- Closes a small servo's gear room and hangs the servo in its tray. Datum: centre of the servo's base, y lengthwise, z up.
- Middle case: 15 × 33 outline, seam z 16.5; lip 0.7 high, 1.05 inside the outline; round it a 0.5 mm sealing cord, centred 0.72 inside the outline, for this part's rim to press on; at each corner both cut across inside the screw, the cord's centre 1.7 from its axis. Screws of 1.6 mm rise on 11.6 × 29.6, tips z 20.7.
- Output, y −7.5: bearing 10 × 2.5 from z 23.7; 6 mm shaft; 0.5 mm sealing ring above the bearing; horn from z 27.3.
- Centre pin, y 0.9: bush 2.8 mm, z 23.05 to 24.85.
- Second pin, y 8.55: 1.2 mm, tip z 25.1; its gear needs a stop face at z 23.25.
- Wheels up to 12.51 mm turn on all three axes.
- Output's arm, 2 wide, 6.15 long, z 21.1 to 23.35: stop it 110° either side of −y against 0.745 N m.
- Grommets: 4 mm holes, 7.5 × 39.2, underside z 18.
- Label: 11.6 × 8.6, y 5.6.
- Rain; 20,000 a year.

Three axes have to line up with the case below, and the part must stay light and shed water. At 20,000 a year that is a moulding in glass-filled nylon. It parts under the lugs, and one core forms the gear room with every seat, so the axes keep their spacing.

Walls of 1 mm leave a room 13 mm wide for the 12.51 mm wheels. The bearing seat is 0.04 mm under the ring for a press. Above it, a gland of 6.88 × 0.6 holds the sealing ring, closed by a 0.3 mm lip.

The bush sits in a 4.6 mm boss. The roof is cored out round the bosses to avoid thick nylon.

Two ribs, up to 2.5 mm thick and trimmed to clear the wheel beside them, stop the arm. They touch it over about 1.05 × 1.95 mm, so 132 N presses them with 65 MPa.

The lugs are 1.8 mm thick, and their holes open outward through 2.3 mm slots so that grommets can be pushed in. Pilot holes of 1.3 mm take the screws for about 4 mm.

The part in build123d (millimetres):

```python
"""Top case."""

from math import cos, radians, sin, sqrt
from build123d import *

CASE_L, CASE_W, CASE_H = 33, 15, 27.1
CORNER_R, WALL, DRAFT = 1.0, 1.0, 0.5
SEAM = 16.5
SHOULDER_Z, ROOF_Z = 24.6, 26.7
ROOF_L, ROOF_W = 27.4, 13
ROOF_FOOT_L, ROOF_FOOT_Z = 29.6, 25.0
FLANK_L, FLANK_FOOT_L = 25.0, 29.0  # the roof's outline where its bevel meets the side walls
ROOF_BEVEL, EDGE_R, SEAM_BREAK = 0.8, 0.4, 0.1
OUTPUT_Y, TOWER_D = -7.5, 11.4
LABEL_W = 11.6
LABEL_L = 8.6
LABEL_Y = 5.6
LABEL_SINK = 0.2
RECESS_H = 0.7
LUG_SPAN, LUG_Z, LUG_T, LUG_EDGE_R = 45.4, 18.0, 1.8, 0.25
LUG_HOLE, LUG_PITCH, LUG_MOUTH = 4.0, (7.5, 39.2), 2.3
ROOM_CHAMFER, ROOM_R = 4.2, 1.5  # the room's cut corners hold the screw posts
INSIDE_R = 0.25
CEILING_Z, ROOF_T = 23.7, 1.1
RIB_T = 1.0
SCREW_PITCH = (11.6, 29.6)
SCREW_L = 20
SCREW_FREE = 1.8
SCREW_PILOT = 1.3
LEAD_IN = 0.3
FAST_MODULE = 0.3
PINION_TEETH = 10
WHEEL_TEETH = 41
FAST_SHIFT = 0.65
LAST_MODULE = 0.4
LAST_PINION_TEETH = 12
OUTPUT_TEETH = 30
CENTRE_Y = OUTPUT_Y + LAST_MODULE * (LAST_PINION_TEETH + OUTPUT_TEETH) / 2
SECOND_Y = CENTRE_Y + FAST_MODULE * (PINION_TEETH + WHEEL_TEETH) / 2
WHEEL_D = FAST_MODULE * (WHEEL_TEETH + 2 - 2 * FAST_SHIFT)
PRESS, FLOAT, GAP, WHEEL_GAP = 0.02, 0.05, 0.2, 0.3
CENTRE_FLOAT, SECOND_FLOAT = 0.25, 0.2  # end play on each pin, for stacks that stray by 0.18 and 0.12
FIRST_T, SECOND_T, THIRD_T, OUTPUT_T = 0.6, 0.8, 1.5, 2.4
FIRST_Z = SEAM + GAP
SECOND_Z = FIRST_Z + FIRST_T + WHEEL_GAP
OUTPUT_Z = SECOND_Z + SECOND_T + WHEEL_GAP
THIRD_Z = OUTPUT_Z + OUTPUT_T + WHEEL_GAP
TRAIN_TOP = THIRD_Z + THIRD_T
HAT_DEPTH = 2.4
SECOND_PINION_Z = SECOND_Z + HAT_DEPTH
SECOND_PINION_L = TRAIN_TOP + GAP - SECOND_PINION_Z
THRUST_D = 2.8
SECOND_PIN_D, SECOND_PIN_L, SECOND_PIN_Z = 1.2, 6.8, 18.3  # thin, to leave its pinion a rim 0.7 deep
PIN_PLAY = 0.01  # of the second pin's tip in its moulded hole
SEAT_PRESS = 0.04
BUSH_D = 2.8
BUSH_L = 1.8
BOSS_D = 4.6
UPPER_BUSH_Z = TRAIN_TOP - 2 * FLOAT + CENTRE_FLOAT
UPPER_BEARING = (6, 10, 2.5, 0.45)
GLAND_D = 6.88
GLAND_H = 0.6
SHAFT_HOLE = 6.2
GLAND_Z = CEILING_Z + UPPER_BEARING[2]
ARM_W = 2.0
STOP_RIB_L = 2.5
STOP_ANGLE = 110  # to each side of -y: beyond the 105 that can be commanded, and short of the potentiometer's 135
ABOVE = (Align.CENTER, Align.CENTER, Align.MIN)


def level(z):
    return Plane.XY.offset(z)


def polar(r, angle):
    return r * cos(radians(angle)), r * sin(radians(angle))


def case_outline(inset=0.0):
    with BuildSketch(mode=Mode.PRIVATE) as outline:
        RectangleRounded(CASE_W - 2 * inset, CASE_L - 2 * inset, CORNER_R - inset)
    return outline.sketch


def room_outline(inset=0.0, front=0.0):
    """The room inside the walls: an octagon that passes inside the four case screws, cut short by front at the -y end."""
    with BuildSketch(mode=Mode.PRIVATE) as outline:
        Rectangle(CASE_W - 2 * (WALL + inset), CASE_L - 2 * (WALL + inset))
        chamfer(outline.vertices(), ROOM_CHAMFER - inset * (2 - sqrt(2)))
        if front:
            add(behind(WALL + inset + front - CASE_L / 2), mode=Mode.INTERSECT)
        fillet(outline.vertices(), ROOM_R - inset)
    return outline.sketch


def behind(y):
    """All of the case's plan that lies beyond y."""
    with BuildSketch(mode=Mode.PRIVATE) as plan:
        with Locations((0, y)):
            Rectangle(CASE_W, CASE_L, align=(Align.CENTER, Align.MIN))
    return plan.sketch


def room(inset, mouth_z, end_z, front=0.0):
    """The drafted hollow of a case moulding, rounded at its closed end."""
    with BuildPart(mode=Mode.PRIVATE) as hollow:
        extrude(level(mouth_z) * room_outline(inset, front), end_z - mouth_z, taper=DRAFT)
        fillet(hollow.edges().group_by(Axis.Z)[-1 if end_z > mouth_z else 0], INSIDE_R)
    return hollow.part


def seat(d, mouth_z, end_z, lead=LEAD_IN):
    """A bore on the z axis, with a lead-in at its mouth."""
    way = 1 if end_z > mouth_z else -1
    with BuildPart(mode=Mode.PRIVATE) as bore:
        with BuildSketch(Plane.XZ):
            Polygon((0, mouth_z), (d / 2 + lead, mouth_z), (d / 2, mouth_z + way * lead), (d / 2, end_z), (0, end_z), align=None)
        revolve(axis=Axis.Z)
    return bore.part


def roof_profile(x, edge_z, foot_l, foot_z, top_l, top_z):
    """The top case seen from the side: shoulders, sloping ends and roof."""
    half = [(CASE_L / 2, LUG_Z), (CASE_L / 2, edge_z), (foot_l / 2, foot_z), (top_l / 2, top_z)]
    with BuildSketch(Plane.YZ.offset(x), mode=Mode.PRIVATE) as profile:
        Polygon(*half, *[(-y, z) for y, z in reversed(half)], align=None)
        fillet([v for v in profile.vertices() if v.Y > LUG_Z + LUG_T], EDGE_R)
    return profile.sketch


def upright_lugs():
    """One plate for both ends, each with two open holes for the grommets."""
    with BuildPart(mode=Mode.PRIVATE) as lugs:
        with BuildSketch(level(LUG_Z)):
            RectangleRounded(CASE_W, LUG_SPAN, CORNER_R)
        extrude(amount=LUG_T)
        fillet(lugs.edges().group_by(Axis.Z)[-1], LUG_EDGE_R)
        with BuildSketch(level(LUG_Z)):
            with GridLocations(*LUG_PITCH, 2, 2):
                Circle(LUG_HOLE / 2)
            with GridLocations(LUG_PITCH[0], LUG_SPAN, 2, 2):
                Rectangle(LUG_MOUTH, LUG_SPAN - LUG_PITCH[1])
        extrude(amount=LUG_T, mode=Mode.SUBTRACT)
    return lugs.part


crown = (SHOULDER_Z, ROOF_FOOT_L, ROOF_FOOT_Z, ROOF_L, ROOF_Z)
flank = (SHOULDER_Z - EDGE_R / 2, FLANK_FOOT_L, SHOULDER_Z, FLANK_L, ROOF_Z - ROOF_BEVEL)
lug_top, thrust_z = LUG_Z + LUG_T, SECOND_PINION_Z + SECOND_PINION_L - FLOAT + SECOND_FLOAT
boss_z = TRAIN_TOP + WHEEL_GAP
with BuildPart() as case:
    # Roof with bevelled sides, trimmed to the drafted walls
    loft([roof_profile(-CASE_W / 2, *flank), roof_profile(-ROOF_W / 2, *crown),
          roof_profile(ROOF_W / 2, *crown), roof_profile(CASE_W / 2, *flank)], ruled=True)
    extrude(level(lug_top) * case_outline(), CASE_H - lug_top, taper=DRAFT, mode=Mode.INTERSECT)
    # Skirt, and the upright lugs, blended into the end walls
    extrude(level(SEAM) * case_outline(), lug_top - SEAM)
    chamfer(case.edges().group_by(Axis.Z)[0], SEAM_BREAK)
    add(upright_lugs())
    for back, down in [(0, LUG_T), *[polar(EDGE_R, angle) for angle in (90, 60, 30, 0)]]:
        with BuildSketch(level(lug_top + EDGE_R - down)):
            RectangleRounded(CASE_W - FLOAT, CASE_L + 2 * (EDGE_R - back) - FLOAT, CORNER_R)
    loft(ruled=True)
    # Output ring and label recess
    with Locations((0, OUTPUT_Y, ROOF_Z)):
        Cylinder(TOWER_D / 2, CASE_H - ROOF_Z, align=ABOVE)
    chamfer(case.edges().group_by(Axis.Z)[-1], GAP)
    with BuildSketch(level(ROOF_Z)):
        with Locations((0, LABEL_Y)):
            RectangleRounded(LABEL_W + GAP, LABEL_L + GAP, EDGE_R)
    extrude(amount=-LABEL_SINK, mode=Mode.SUBTRACT)
    # Gear room, cored out round the two pin bosses
    add(room(0, SEAM, CEILING_Z), mode=Mode.SUBTRACT)
    with BuildSketch(level(CEILING_Z)) as coring:
        add(room_outline(0.6))
        Rectangle(CASE_W, ROOF_L - 2 * GAP, mode=Mode.INTERSECT)
        with Locations((0, OUTPUT_Y + UPPER_BEARING[1] / 2 + ROOF_T)):
            Rectangle(CASE_W, CASE_L, align=(Align.CENTER, Align.MAX), mode=Mode.SUBTRACT)
        with Locations((0, CENTRE_Y), (0, SECOND_Y)):
            Circle(BOSS_D / 2, mode=Mode.SUBTRACT)
        Rectangle(RIB_T, CASE_L, mode=Mode.SUBTRACT)
    extrude(amount=ROOF_Z - ROOF_T - CEILING_Z, mode=Mode.SUBTRACT)
    with Locations((0, SECOND_Y, thrust_z)):
        Cylinder(THRUST_D / 2, CEILING_Z - thrust_z, align=ABOVE)
        add(seat(SECOND_PIN_D + PIN_PLAY, 0, SECOND_PIN_Z + SECOND_PIN_L + LEAD_IN - thrust_z), mode=Mode.SUBTRACT)
    with Locations((0, CENTRE_Y, boss_z)):
        Cylinder(BOSS_D / 2, CEILING_Z - boss_z, align=ABOVE)
        add(seat(BUSH_D - PRESS, 0, UPPER_BUSH_Z + BUSH_L - boss_z, GAP), mode=Mode.SUBTRACT)
    # Bearing seat, and behind it the shaft ring's gland, which a lip closes above and the bearing below
    with Locations((0, OUTPUT_Y)):
        add(seat(UPPER_BEARING[1] - SEAT_PRESS, CEILING_Z, GLAND_Z, GAP), mode=Mode.SUBTRACT)
        add(seat(GLAND_D, GLAND_Z, GLAND_Z + GLAND_H, GAP / 2), mode=Mode.SUBTRACT)
        Cylinder(SHAFT_HOLE / 2, CASE_H, align=ABOVE, mode=Mode.SUBTRACT)
    # Two ribs that the output's stop arm meets, clear of the bearing and the third wheel
    with BuildSketch(level(THIRD_Z)):
        for side in (1, -1):
            with Locations(Location((0, OUTPUT_Y), -90 + side * STOP_ANGLE)):
                with Locations((0, side * (ARM_W + STOP_RIB_L) / 2)):
                    Rectangle(CASE_W, STOP_RIB_L, align=(Align.MIN, Align.CENTER))
        add(room_outline(-GAP), mode=Mode.INTERSECT)
        with Locations((0, OUTPUT_Y)):
            Circle(UPPER_BEARING[1] / 2 + GAP, mode=Mode.SUBTRACT)
        with Locations((0, CENTRE_Y)):
            Circle(WHEEL_D / 2 + WHEEL_GAP, mode=Mode.SUBTRACT)
    extrude(amount=CEILING_Z - THIRD_Z)
    # Pilot holes for the case screws
    with Locations(level(SEAM)):
        with GridLocations(*SCREW_PITCH, 2, 2):
            Cylinder(SCREW_PILOT / 2, RECESS_H + SCREW_L + 0.8 - SEAM, align=ABOVE, mode=Mode.SUBTRACT)
            Cone(SCREW_FREE / 2, SCREW_PILOT / 2, 0.3, align=ABOVE, mode=Mode.SUBTRACT)

result = case.part
```
